- Job: keep spilled reagent on the work deck of a benchtop tube processor, and let it run off only at the front.
- Spill: 1 l of watery reagent on about 0.18 m² of free deck.
- Datum: x to the right from the cabinet's left face, y back from its front face. The deck is flat and its front edge is at y 6.
- Left: an opening in the deck ends at x 172 (y 131 to 321), a post ends at x 171.5 (y 0 to 30), and a rack plate starts at x 176 (y 82 to 466).
- Rear: a wall's face at y 554.
- Right: the deck's edge and a door's inner face at x 794, and a door catch, 8 mm high and screwed to the deck, from y 14 to 64 between x 781.5 and 793.5.
- Staff wipe the deck and lift loose items over the barrier.
- 25 a year.

A litre on 0.18 m² stands 5.6 mm deep if none of it runs off, so the rim is 6 mm high. That is still low enough to lift a bin over.

The left side decides the thickness. Only 4 mm lies between the opening and the rack plate. A 2 mm strip on x 174 leaves 1 mm on each side.

One piece of 2 × 6 mm 6061 flat bar, bent three times, has no joints to leak in the corners. It bends the easy way, over its thickness, at 12 mm radius on the middle line. It runs from y 8 back to y 552.5, across to x 792.5 and forward to y 240, where it turns 7° inward and runs on to x 764.5 at y 8. The front stays open. The strip is anodised and bonded down with sealant, which closes the gap underneath and needs no holes in the deck.

The slant on the right keeps the spill away from the catch. A rim that ended just behind the catch, at y 65, would leave a 1 mm slot there and 8 mm of bare edge in front of it, and a spill would run off at the side. Only 0.5 mm lies between the catch and the door, so the rim passes the catch on the inside. There it runs about 1 mm clear of the front right post, which ends at x 763, and of the heads of the deck's screws, which go in after the rim. The slant takes 0.003 m² of deck from the spill, which still stands less than 5.7 mm deep. A bead of sealant closes the last 2 mm from the bar's right end to the deck's front edge.

On the left the rim starts 2 mm behind the front edge, and reagent could creep round its end and back through the 1.5 mm gap beside the post to the opening. That gap is filled with sealant too.

CAD program (build123d, mm):

```python
"""Deck rim. It is bonded on with sealant, along the opening on the left, the rear wall and the right edge. The origin is the middle line's front left end, at x 174 and y 8 from the cabinet's faces, 3 mm above the deck."""

from build123d import *

RIM, RIM_R, RIM_X, RIM_Y = (2, 6), 12, (174, 792.5, 764.5), (8, 552.5, 240)  # thickness and height, and the middle line of the rim that turns a spill out over the front sill; from the last y it slants to the last x, inside the door catch

wide, back, turn, end = RIM_X[1] - RIM_X[0], RIM_Y[1] - RIM_Y[0], RIM_Y[2] - RIM_Y[0], RIM_X[2] - RIM_X[0]
with BuildPart() as part:
    with BuildLine():
        FilletPolyline((0, 0), (0, back), (wide, back), (wide, turn), (end, 0), radius=RIM_R)
    with BuildSketch(Plane.XZ):
        Rectangle(*RIM)
    sweep()

result = part.part
```
